A robotic mower carries its battery in a bay that opens downward, 60 mm above wet grass. This part closes the bay and holds the pack. Datum: middle of the opening, on the housing's flat underside; x right, y forward.
- Opening 190 × 72 mm, corners 4 mm.
- Eight bosses for 4 mm thread-forming screws at (±101.5, ±28) and (±40, ±42.5).
- A foam seal frame, 2 mm thick and 3.2 mm wide, starts 0.2 mm outside the opening; squeeze it by 30 %.
- The pack, 0.6 kg, has its underside 3 mm above the datum. Two foam pads, 18 × 34 × 9 mm, at (-78, -6) and (58, -6), press on it, squeezed by 1.5 mm.
- Jolts: 60 N from the pack.
- The flat face ends at x = -110 and y = -49; a hatch begins at x = 114. Stay within 10 mm below the face.
- 20,000 a year.

The cover must seal, hold the pack softly and survive stones. I mould it in PC-ABS, which is tough and stays flat, as a 3 mm plate of 214 × 96 mm.

The pads fix the shape. They need 9 - 1.5 = 7.5 mm, but the pack leaves 3 mm, so a panel of 166 × 50 mm is sunk by 4.5 mm. Its floor is 2.5 mm thick and its sides lean 35 degrees from upright, so it slides over humps. It reaches 7 mm below the housing. The pads set its length: they reach from x = -87 to 67, and the flat of its floor runs from -87.9 to 67.9. In a panel of 160 mm, 2.1 mm of each pad would lie on the cove and the leaning side.

A groove 1.4 mm deep takes the 2 mm seal and gives the 30 % squeeze when the plate meets the housing face to face. It is 4 mm wide, which leaves the foam 0.4 mm on each side. The eight 4.5 mm holes lie outside it, so the screws need no seals. Even one 4 mm screw would hold the 60 N jolt.

The part in build123d (millimetres):

```python
"""Battery cover, drawn in its place in the mower: the brief's datum lies at (-23, -66, 60)."""

from math import atan2, cos, radians, tan
from build123d import *

DRAFT = 1
COVE = 1.5
SIDES = (1, -1)
BIG = (3.2, 8, 4.5)
FLOOR_Z = 60
BAY = (-23, -66, 190, 72)
BAY_SCREWS = [(BAY[0] + s * x, BAY[1] + s * y) for s in SIDES for t in SIDES for x, y in ((BAY[2] / 2 + 6.5, t * 28), (t * 40, BAY[3] / 2 + 6.5))]
BAY_SLOTS = [(-28, 11), (0, 16), (28, 11)]
BAY_PANEL = (-33, -72, 166, 50)  # long enough for both pads to lie on the flat of its floor
GASKET_GROOVE = 1.4
GASKET_EDGES = (3.4, 0.2)
CUT = Mode.SUBTRACT


def rect(x0, x1, y0, y1, r=0):
    (x0, x1), (y0, y1) = sorted((x0, x1)), sorted((y0, y1))
    return [(x0, y0, r), (x1, y0, r), (x1, y1, r), (x0, y1, r)]


def oblong(x, y, length, width, r=None):
    return rect(x - length / 2, x + length / 2, y - width / 2, y + width / 2, min(length, width) / 2 - 0.2 if r is None else r)


def walk(corners, inset):
    """Each corner (x, y, radius) of an anticlockwise outline, drawn in by inset: its point, the ways in and out, the turn, its radius."""
    points = [Vector(c[0], c[1]) for c in corners]
    for i, p in enumerate(points):
        a, b = (p - points[i - 1]).normalized(), (points[(i + 1) % len(points)] - p).normalized()
        yield p + Vector(-a.Y - b.Y, a.X + b.X) * (inset / (1 + a.dot(b))), a, b, atan2(a.cross(b).Z, a.dot(b)), (*corners[i], 0)[2]


def outline(corners, z=0, inset=0):
    """Lines and corner arcs at height z."""
    stops, edges = [], []
    for p, a, b, turn, r in walk(corners, inset):
        p, r = p + Vector(0, 0, z), r and max(r - inset * (1 if turn > 0 else -1), 0.4)
        back = r * tan(abs(turn) / 2)
        stops.append((p - a * back, p + (b - a).normalized() * r * (1 / cos(turn / 2) - 1), p + b * back) if r else (p, None, p))
    for (start, middle, end), following in zip(stops, stops[1:] + stops[:1]):
        if middle is not None:
            edges.append(Edge.make_three_point_arc(start, middle, end))
        edges.append(Edge.make_line(end, following[0]))
    return Wire(edges)


def block(corners, z0, z1, draft=DRAFT, inset=0):
    """An outline extruded up or down from z0, narrowing by the draft."""
    return Solid.make_loft([outline(corners, z0, inset), outline(corners, z1, inset + abs(z1 - z0) * tan(radians(draft)))], True)


def level(shape, z):
    """The edges that lie flat at height z."""
    return [e for e in shape.edges() if all(abs((e @ u).Z - z) < 0.01 for u in (0, 0.5, 1))]


def rounded(body, z, r):
    """A body with its edges at height z rounded."""
    return body.fillet(r, level(body, z))


def roots(body, z, way=1):
    """The edges round all that stands on the level z, or that hangs from it if way is -1."""
    floors = [f for f in body.faces() if f.normal_at().Z * way > 0.999 and abs(f.center().Z - z) < 0.01]
    return [e for f in floors for wire in f.inner_wires() for e in wire.edges()]


def turned(profile, at=(0, 0)):
    """A profile of (radius, z) revolved about the upright through at."""
    return Pos(*at) * Solid.revolve(Face(Wire.make_polygon([(r, 0, z) for r, z, *_ in profile])), 360, Axis.Z)


def peg(at, d, z0, z1, draft=0.6):
    """A round boss or core pin, d across at z0."""
    return turned([(0, z0), (d / 2, z0), (d / 2 - abs(z1 - z0) * tan(radians(draft)), z1), (0, z1)], at)


def bore(at, d, z0, z1):
    return peg(at, d, z0, z1, 0)


def gasket_frame(opening, z0, z1, play=0):
    return Solid.extrude(Face(outline(oblong(*opening, 4), z0, -GASKET_EDGES[0] - play), [outline(oblong(*opening, 4), z0, play - GASKET_EDGES[1])]), (0, 0, z1 - z0))


under, panel = FLOOR_Z - 3, oblong(*BAY_PANEL, 9)
with BuildPart() as cover:
    add([block(oblong(*BAY[:2], BAY[2] + 24, BAY[3] + 24, 8), FLOOR_Z, under, 10), block(panel, under, under - 4, 35)])
    fillet(roots(cover.part, under, -1), COVE)
    add([rounded(block(panel, FLOOR_Z, under - 1.5, 35, 1.2), under - 1.5, COVE), gasket_frame(BAY, FLOOR_Z - GASKET_GROOVE, FLOOR_Z, 0.4)], mode=CUT)
    add([bore(at, BIG[2], under, FLOOR_Z) for at in BAY_SCREWS], mode=CUT)
    add([block(oblong(BAY[0] + x, BAY[1] - BAY[3] / 2 - 7, length, 3), under, under + 1, 5) for x, length in BAY_SLOTS], mode=CUT)

result = cover.part
```
